A log splitter's front end stands on a leg, and something must join that leg to the underside of the steel beam, 139 mm above the ground. The leg's upper part is a flat plate 80 mm wide, upright and parallel to the beam, with its joining face 13 mm to the right of the beam's centreline. The leg's top edge is 2 mm below the beam, and its foot is centred 3 mm to the left of the centreline. It has two holes for M8 bolts, 56 mm apart and 19 mm below the beam. The joint bears 700 N downward, and 300 N sideways at the ground when the machine is shoved. It gets wet and muddy. One is needed per machine, 3,000 a year.

Sideways shoving is the hard case, since it bends the joint about its thin direction. I hang a flat tab from the beam, as wide as the leg at 80 mm, in 6 mm S235. At the bolts the shove's moment is 300 N x 120 mm = 36 N·m, and the 700 N adds 9 N·m, as the foot stands 13 mm to the side of the tab's middle. The two 9 mm holes leave 62 mm of width, so the stress is 121 MPa, well under the yield of 235 MPa.

The tab is 35 mm high, which leaves 16 mm of plate under the bolts' centres. There is no bend and no thread: the bolts pass through to nuts, which can be replaced if they rust. It is laser-cut with its holes, tumbled, welded to the beam along its top edge and powder-coated.

That weld is a 5 mm fillet on each side of the tab. A fillet on one side alone would take 51 N·m on a 3.5 mm throat, which is about 310 MPa and past yield. Two fillets, 6 mm apart, take it as a push and a pull of 8.5 kN, which is about 30 MPa on 80 mm of the same throat. But the leg lies against one side up to 2 mm below the beam, where the fillet needs 5 mm. So I ask the leg's designer to cut its top 6 mm lower, to 8 mm below the beam. That clears the fillet by 3 mm and still leaves 11 mm of leg above the bolts' centres. The tab's own shape stays the same.

CAD program (CadQuery, mm):

```python
"""Leg tab, drawn flat about its centre: y is up, and the edge at y = 17.5 meets the beam."""

import cadquery as cq

BEAM_Z = 139
PLATE = 6
LEG_W = 80
LEG_BOLT_Z = 120
LEG_PITCH = 56
TAB_H = 35
CLEAR = {4: 4.5, 6: 6.6, 8: 9, 10: 11, 12: 13.5}
w = LEG_W
h = TAB_H
t = PLATE
holes = [(side * LEG_PITCH / 2, LEG_BOLT_Z - BEAM_Z + TAB_H / 2) for side in (1, -1)]
d = CLEAR[8]

result = (
    cq.Workplane("XY")
    .rect(w, h)
    .pushPoints(holes)
    .circle(d / 2)
    .extrude(t)
)
```
